- Flagstick for a mannequin's hand, waved up to 40 times a minute in all weathers.
- Positions are measured from the butt.
- The hand has a half-round bed for a 20 mm stick. Two M5 bolts pass through at 26 and 72 mm.
- The flag's sleeve is made for the same 20 mm, is 565 mm long and starts at 390. It is held by two 2.9 mm tapping screws, each 15 mm from one of its ends. Their line is turned 67 degrees round the stick from the bolts.
- The tip must not pass 1,000 mm.
- Load: up to 8 N m at the bolt at 72 mm with a soaked flag, bending the stick square to the bolts.
- Light weight counts, since the motor swings it.
- 150 a year, plus spares.

Pine does this job well: 20 mm round and 960 mm long, it weighs about 0.15 kg, while an aluminium tube of 20 x 1.5 would weigh 0.23. It is also the cheapest spare a crew can carry. It is sawn from round stock, drilled in a jig and painted against the wet.

The length is the sleeve's end at 955 plus 5 mm. The bolt holes are 5.2 mm and run square to the bending, so they lie at the neutral axis and cost little strength: 8 N m on 762 mm³ is about 10 MPa, under a fifth of what clear, dry pine bears.

The flag's screws get 2 mm pilot holes, 15 mm deep, at 405 and 940. They keep the wood from splitting, above all near the tip, and stop 5 mm short of the far side.

CAD program (CadQuery, mm):

```python
"""Stick."""

import cadquery as cq

STICK_D = 20
STICK_L = 960
STICK_BOLTS = (26, 72)  # from the butt
FLAG_START = 390
FLAG_L = 565
FLAG_DROOP = 23
FLAG_SCREW_INSET = 15

STICK_HOLE = 5.2
FLAG_SCREWS = [FLAG_START + x for x in (FLAG_SCREW_INSET, FLAG_L - FLAG_SCREW_INSET)]  # from the butt
FLAG_SCREW_HOLE = 2
FLAG_SCREW_DEPTH = 15

bolt_holes = (
    cq.Workplane("YZ")
    .pushPoints([(0, along) for along in STICK_BOLTS])
    .circle(STICK_HOLE / 2)
    .extrude(STICK_D, both=True)
)

# blind holes, from the side away from the flag
screw_holes = (
    cq.Workplane("XZ", origin=(0, -STICK_D / 2, 0))
    .pushPoints([(0, along) for along in FLAG_SCREWS])
    .circle(FLAG_SCREW_HOLE / 2)
    .extrude(FLAG_SCREW_DEPTH, both=True)
    .rotate((0, 0, 0), (0, 0, 1), -FLAG_DROOP)
)

stick = (
    cq.Workplane("XY")
    .circle(STICK_D / 2)
    .extrude(STICK_L)
    .cut(bolt_holes)
    .cut(screw_holes)
)

result = stick
```
